In a robot's wrist, two short shafts meet at right angles in a pair of mitre gears. Each needs a bearing housing; 600 a year, ideally one shape for both places. Datum: the point where the shafts meet; s runs outward along each shaft.

- Wrist body: face at s 35 mm, Ø28 bore inside it, four M3 threads on Ø36.5.
- Shaft: Ø8 mm, 5,400 rpm, in two ball bearings 8 × 19 × 6 mm, at s 26 to 32 and s 42 to 48.
- Mitre gear: ends at s 23.
- Sideways place: the wrist's pivot bearing, 45 × 58 × 7 mm, has its inner ring on this part at s 39 to 46. A pulley starts at s 50.5.
- Downward place: the part lies in a Ø51 bore, and a wave generator starts at s 52.
- Pivot load: about 1 kN radial.
- Greased inside.

The pivot bearing needs a hard-wearing, accurate journal close round the shaft, so the hub is C45, turned and then ground where it fits. One shape serves both places; the downward one simply leaves its journal unused.

From the inside outward there are three steps. A pilot of 27.99 mm centres the hub in the wrist. The journal, 45.015 mm, holds the pivot bearing's inner ring with a light press. A collar, 50 mm across and 2 mm thick, keeps that ring from moving outward and still enters the 51 mm bore.

Each end has a 19 mm seat, 6 mm deep, for a shaft bearing. The 16 mm bore between them leaves a shoulder for both outer rings. The four M3 heads sink 3.5 mm, so nothing stands beyond s 48 near the pulley or the wave generator.

The part in CadQuery (millimetres):

```python
"""Bevel hub."""

import cadquery as cq

LEAD_IN = 0.5
FIT_M5 = 0.015
FIT_H6 = 0.01
CLEAR = {3: 3.4, 4: 4.5, 5: 5.5, 6: 6.6, 8: 9, 10: 11}
NEAR_FACE = -54
BELT_POCKET = 8
WRIST_HALF = 35
PIVOT_BEARING = (45, 58, 7)
SHAFT_BEARING = (8, 19, 6)
BEVEL_PILOT = 28
BEVEL_START = 26
BEVEL_END = 48
BEVEL_FLANGE = 50
BEVEL_BOLTS = 36.5

NEAR_FLOOR = NEAR_FACE + BELT_POCKET

_, outside, width = SHAFT_BEARING
edge = 0.3
bore = (outside - 3) / 2
seat = outside / 2
pilot = (BEVEL_PILOT - FIT_H6) / 2
journal = (PIVOT_BEARING[0] + FIT_M5) / 2
flange = BEVEL_FLANGE / 2

# Half section (radius, height): the stepped outside, then the bearing seats and the bore
profile = [
    (pilot - edge, BEVEL_START),
    (pilot, BEVEL_START + edge),
    (pilot, WRIST_HALF),
    (journal, WRIST_HALF),
    (journal, -NEAR_FLOOR),
    (flange, -NEAR_FLOOR),
    (flange, BEVEL_END - edge),
    (flange - edge, BEVEL_END),
    (seat + LEAD_IN, BEVEL_END),
    (seat, BEVEL_END - LEAD_IN),
    (seat, BEVEL_END - width),
    (bore, BEVEL_END - width),
    (bore, BEVEL_START + width),
    (seat, BEVEL_START + width),
    (seat, BEVEL_START + LEAD_IN),
    (seat + LEAD_IN, BEVEL_START),
]

result = (
    cq.Workplane("XZ")
    .polyline(profile)
    .close()
    .revolve(360, (0, 0, 0), (0, 1, 0))
    .faces(">Z")
    .workplane(origin=(0, 0, BEVEL_END))
    .polarArray(BEVEL_BOLTS / 2, 45, 360, 4)
    .cboreHole(CLEAR[3], 6.5, 3.5)
)
```
